Operators of a manual sheet-metal shear read the distance from the cutting edge, between 10 and 600 mm and to within 1 mm, on a scale let into the top of the side fence. Its bed is 12.4 mm wide and 1 mm deep, and runs from 8 to 605 mm in front of the cut line; M3 threads lie 25, 305 and 585 mm from that line, 2.5 mm off the bed's middle on the side away from the sheet, and their screws have 5.7 mm heads. Fence and blade are fitted separately, so the zero must be adjustable by 1 mm either way. Hands and oily sheets brush over it, and 300 are made a year.

The scale carries no load; it has to be legible and to let its zero be set. A strip of 1 mm aluminium, 12 mm wide and 594 mm long, lies flush in the bed, so no sheet catches on it. One laser engraves the marks and cuts the outline, which keeps both true to each other, and lacquer protects the surface.

The marks are 0.3 mm deep, so they outlast rubbing that would wear off print. They are 0.2 mm wide and one stands at each millimetre, 3.5 mm long, with 5.5 mm at the fives and 8 mm at the tens. All start 1 mm from the edge beside the sheet. The short ones end before the screw heads begin, so no millimetre is hidden.

Marks alone wouldn't make the strip legible: to read 370 mm, the operator would have to count 37 long marks, and one miscounted would put the cut 10 mm out. So figures 2.5 mm high stand at every 50 mm, engraved in the same run, and 370 is two long marks beyond the 350. Three digits take 5.6 mm of the 7.5 mm between the short marks' ends and the strip's outer edge. Each figure stands just on the cut line's side of its long mark, where no screw head covers it.

Three slots, 3.4 mm wide and 5.4 mm long, let the strip slide a good millimetre each way until its zero agrees with the cutting edge.

The part in CadQuery (millimetres):

```python
"""Scale. Millimetres from the cut line, which is its origin."""

import cadquery as cq

SCALE_W = 12
SCALE_T = 1
SCALE_SCREW_X, SCALE_SCREWS = 2.5, (-25, -305, -585)
SCALE_SET = 2  # slots by which its zero is set to the cutting edge
SCALE_FIRST, SCALE_LAST, SCALE_MARGIN = 10, 600, 2
TICK_W, TICK_START, TICK_LENGTHS = 0.2, 1 - SCALE_W / 2, [8, *[3.5] * 4, 5.5, *[3.5] * 4]
FIGURE_STEP, FIGURE_W, FIGURE_H, FIGURE_PITCH = 50, 1.4, 2.5, 2.1
FIGURE_X, FIGURE_Y = 0.2, 1.75  # the first digit's middle, from the strip's middle line and from the long mark
# Digits are built of seven straight strokes, so no font is needed: side, level, and the digits that have the stroke
FIGURE_STROKES = [(0, 1, "02356789"), (0, 0, "2345689"), (0, -1, "0235689"),
                  (-1, 0.5, "045689"), (1, 0.5, "01234789"), (-1, -0.5, "0268"), (1, -0.5, "013456789")]
CLEARANCE = {3: 3.4, 5: 5.5, 6: 6.6, 8: 9, 10: 11, 12: 13.5, 16: 17.5}

rule = (
    cq.Workplane("XY", origin=(0, -SCALE_LAST - SCALE_MARGIN, 0))
    .box(SCALE_W, SCALE_LAST - SCALE_FIRST + 2 * SCALE_MARGIN, SCALE_T, centered=(True, False, False))
    .faces(">Z")
    .workplane(origin=(0, 0, SCALE_T))
    .pushPoints([(SCALE_SCREW_X, y) for y in SCALE_SCREWS])
    .slot2D(SCALE_SET + CLEARANCE[3], CLEARANCE[3], 90)
    .cutThruAll()
)

for digit, length in enumerate(TICK_LENGTHS):
    ticks = (
        cq.Workplane("XY", origin=(0, 0, SCALE_T))
        .pushPoints([(TICK_START, -mm) for mm in range(SCALE_FIRST, SCALE_LAST + 1) if mm % 10 == digit])
        .rect(length, TICK_W, centered=(False, True))
        .extrude(-0.3)
    )
    rule = rule.cut(ticks)

# Figures, upright for the operator
across, up = (FIGURE_W - TICK_W) / 2, (FIGURE_H - TICK_W) / 2
for side, level, digits in FIGURE_STROKES:
    places = [
        (FIGURE_X + place * FIGURE_PITCH + side * across, FIGURE_Y - mm + level * up)
        for mm in range(FIGURE_STEP, SCALE_LAST + 1, FIGURE_STEP)
        for place, digit in enumerate(str(mm))
        if digit in digits
    ]
    size = (TICK_W, up + TICK_W) if side else (FIGURE_W, TICK_W)
    strokes = (
        cq.Workplane("XY", origin=(0, 0, SCALE_T))
        .pushPoints(places)
        .rect(*size)
        .extrude(-0.3)
    )
    rule = rule.cut(strokes)

result = rule
```
